- Keeps walls off the two left propellers of an indoor quadcopter; 300 a year.
- Datum: floor under the middle of the four rotors; x left, y aft, z up, mm.
- Propellers: 79 across, axes at (66, ±46), blades up to z = 36.8, tips to 35.1.
- Hull: seat at z = 36.6 out to x = 25.5, but cut back to radius 43 about each propeller's axis; upright wall at x = 20.4, up to z = 45.
- Hull mortises, z 36.6 to 41.2, reach in to x = 13.3 (y −64.5 to −56.3 and 70.8 to 79.2) and x = 19 (y ±24.8 to ±31.2).
- M2 threads open upward at z = 36.6: (19.5, −60.8), (22.6, −28), (22.6, 28), (19.5, 75.3). Their spacing may be 0.5 out over the full length. A 4.3 hole leads from the hull's top down to the first and to the last, for the screw and its key.
- Loads: 60 N inward at x = 120; 9 N down at x = 117.
- Room: x to 135, y ±115, z to 50.
- Dry rooms, up to 45 °C. Every gram costs flight time.

The guard must be light, yet carry 9 N x 91.5 mm = 0.82 N·m at the hull's edge. It is powder-printed in PA12, which needs no tool at 300 a year.

- **Section:** a channel, 8.4 high with 0.9 walls, open below except between the ducts. Ribs of 0.8 run in a zigzag between duct and rim and stop it twisting. A bead thickens the walls' lower edges out to x = 84.
- **Duct:** radius 43, so 3.5 clear of the tips. The rim, at radius 54, meets a wall first.
- **Root:** solid at each ring's end inboard of x = 27. Four heels enter the mortises; the end ones reach 12 inboard of the hull's edge and lengthen the screws' lever.
- **Length error:** only the third screw, in a 2.2 hole, and its heel locate the guard lengthwise. The other screws pass through 2.4 x 3 slots, and their heels are 0.6 shorter than a full fit.

CAD program (CadQuery, mm):

```python
"""Left guard."""

from math import atan2, cos, degrees, dist, radians, sin, sqrt, tan
import cadquery as cq

ROTOR_X, ROTOR_Y = 66, 46
SIDES = (1, -1)
RING_R, DUCT_R = 54, 43
GUARD_Z, TOP_Z = 36.6, 45
GUARD_WALL, GUARD_EDGE, DUCT_LIP = 0.9, 1.2, 5.5
WAIST_R = 45  # hollow blend between the two rings
RIB, RIB_STEP, RIB_FIRST, RIB_COUNT = 0.8, 30, -135, 7  # pairs of ribs open in a V from the duct to the rim
RIB_SPREAD = (1, 14)  # degrees from the middle of a V, at the duct and at the rim
WAIST_X, WAIST_Y, WAIST_CROSS, WAIST_ANGLE = 96.5, 15, 89, 35  # a wall across the waist, with crossed ribs behind it
GUARD_LUG, GUARD_ROOT_X = 3, 27  # under a screw's head; inboard of this line each ring's end is solid
BEAD, BEAD_X = (1, 1.4), 84  # thickens the walls' lower edges inside, as far out as this
KEEL_X = (48, 78)  # between the two ducts the channel has a floor, open at both ends for the powder
BAY_RIBS = [((21, -21), (45, 0.4)), ((37, -14), (21, 0))]  # between the ducts and the spine
HEEL_H, HEEL_TOE = 4.4, 2.4
HEELS = [(13.5, (-64.3, -56.5)), (19.2, (-31, -25)), (19.2, (25, 31)), (13.5, (71, 79))]  # tip and span of the heels that reach into the hull
GUARD_SCREWS = [(19.5, -60.8), (22.6, -28), (22.6, 28), (19.5, 75.3)]
GUARD_FLOAT = [0.6, 0.6, 0, 0.6]  # the third screw and heel locate a guard lengthwise; the other holes are so much longer, and their heels so much narrower
WALL = 1.2
PLAY = 0.2
SPINE_HALF = 20.4
LEAD_IN = 0.3
M2_CLEAR = 2.4
M2_CLOSE = 2.2
M2_HEAD = 4.3


def polar(r, angle):
    return r * cos(radians(angle)), r * sin(radians(angle))


def block(x, y, z):
    """A box between limits."""
    size = [high - low for low, high in (x, y, z)]
    return cq.Workplane("XY").box(*size, centered=False).translate((x[0], y[0], z[0]))


def guard_plan(inset):
    """The outline round both rings, ready to extrude."""
    r = RING_R - inset
    reach = RING_R + WAIST_R  # from a rotor to the centre of the waist's arc
    waist = sqrt(reach**2 - ROTOR_Y**2)
    x, y = ROTOR_X + r * waist / reach, ROTOR_Y - r * ROTOR_Y / reach
    return (
        cq.Workplane("XY", origin=(0, 0, GUARD_Z))
        .moveTo(ROTOR_X - r, -ROTOR_Y)
        .threePointArc((ROTOR_X, -ROTOR_Y - r), (x, -y))
        .threePointArc((ROTOR_X + waist - WAIST_R - inset, 0), (x, y))
        .threePointArc((ROTOR_X, ROTOR_Y + r), (ROTOR_X - r, ROTOR_Y))
        .close()
    )


def guard_form(inset):
    """The left guard as if solid, or the channel under its skin."""
    top, r, lip = TOP_Z - inset, DUCT_R + inset, DUCT_LIP - inset
    form = guard_plan(inset).extrude(top - GUARD_Z).faces(">Z").edges().fillet(GUARD_EDGE - inset / 2)
    x, z = r + lip, top - lip + 0.1  # centre of the lip's arc
    (mid_x, mid_z), (end_x, end_z) = polar(lip, 137.5), polar(lip, 95)
    for y in (-ROTOR_Y, ROTOR_Y):
        duct = (  # duct with its bell mouth
            cq.Workplane("XZ", origin=(ROTOR_X, y, 0))
            .moveTo(r, z)
            .threePointArc((x + mid_x, z + mid_z), (x + end_x, z + end_z))
            .lineTo(x + end_x, top + 1)
            .lineTo(0, top + 1)
            .lineTo(0, GUARD_Z - 1)
            .lineTo(r, GUARD_Z - 1)
            .close()
            .revolve(360, (0, 0, 0), (0, 1, 0))
        )
        form = form.cut(duct)
    return form.cut(block((-10, SPINE_HALF + PLAY + inset), (-110, 110), (0, 60)))


def strut(a, b):
    """A rib, from one point to another."""
    return (
        cq.Workplane("XY", origin=((a[0] + b[0]) / 2, (a[1] + b[1]) / 2, GUARD_Z))
        .transformed(rotate=(0, 0, degrees(atan2(b[1] - a[1], b[0] - a[0]))))
        .rect(dist(a, b), RIB)
        .extrude(TOP_Z - GUARD_Z)
    )


def guard_ribs():
    """The zigzag ties the channel's two walls into a truss, so that it doesn't twist."""
    inner = DUCT_R + GUARD_WALL / 2
    ribs = strut((WAIST_X, 0), (WAIST_X, -WAIST_Y))
    for k in range(RIB_COUNT):
        for s in SIDES[k == RIB_COUNT - 1:]:  # the last V ends in the waist's wall
            root, tip = (RIB_FIRST + k * RIB_STEP + s * spread for spread in RIB_SPREAD)
            (ax, ay), (bx, by) = polar(inner, root), polar(RING_R + 0.5, tip)
            ribs = ribs.union(strut((ROTOR_X + ax, ay - ROTOR_Y), (ROTOR_X + bx, by - ROTOR_Y)))
    for a, b in BAY_RIBS:
        ribs = ribs.union(strut(a, b))
    run = WAIST_X - WAIST_CROSS
    rise = run * tan(radians(WAIST_ANGLE))
    ribs = ribs.union(strut((WAIST_CROSS - run, -rise), (WAIST_CROSS + run, rise)))
    return ribs.union(ribs.mirror("XZ"))


def heel(tip, span):
    """Part of the left guard's root: it lengthens the lever on which a screw holds the rings.."""
    return (
        block((tip, SPINE_HALF + 3), span, (GUARD_Z, GUARD_Z + HEEL_H))
        .faces("<X")
        .edges(">Z")
        .chamfer(HEEL_H - HEEL_TOE if tip < SPINE_HALF - WALL - 1 else 2 * LEAD_IN)
    )


def make_guard_left():
    bead_z = (GUARD_Z, GUARD_Z + BEAD[1])
    beads = (
        guard_plan(0)
        .extrude(BEAD[1])
        .cut(guard_plan(GUARD_WALL + BEAD[0]).extrude(BEAD[1]))
        .union(
            cq.Workplane("XY", origin=(0, 0, GUARD_Z))
            .pushPoints([(ROTOR_X, -ROTOR_Y), (ROTOR_X, ROTOR_Y)])
            .circle(DUCT_R + GUARD_WALL + BEAD[0])
            .extrude(BEAD[1])
        )
        .union(block(KEEL_X, (-ROTOR_Y / 2, ROTOR_Y / 2), bead_z))
        .intersect(block((0, BEAD_X), (-2.5 * ROTOR_Y, 2.5 * ROTOR_Y), bead_z))
    )

    channel = guard_form(GUARD_WALL).cut(beads).cut(guard_ribs())
    for span in ((-BAY_RIBS[0][0][1] - 1, HEELS[2][1][1]), (-HEELS[0][1][1], 2 * ROTOR_Y)):
        root = block((0, GUARD_ROOT_X), span, (0, TOP_Z))
        channel = channel.cut(root).cut(root.mirror("XZ"))

    guard = guard_form(0).cut(channel)
    for (tip, (front, rear)), play in zip(HEELS, GUARD_FLOAT):
        guard = guard.union(heel(tip, (front + play / 2, rear - play / 2)))
    for slot, hole, floor in ((M2_HEAD, M2_HEAD, GUARD_Z + GUARD_LUG), (M2_CLEAR, M2_CLOSE, GUARD_Z)):
        for (x, y), play in zip(GUARD_SCREWS, GUARD_FLOAT):
            screw = cq.Workplane("XY", origin=(x, y, floor))
            screw = screw.slot2D(play + slot, slot, 90) if play else screw.circle(hole / 2)
            guard = guard.cut(screw.extrude(TOP_Z + 1 - floor))
    return guard


result = make_guard_left()
```
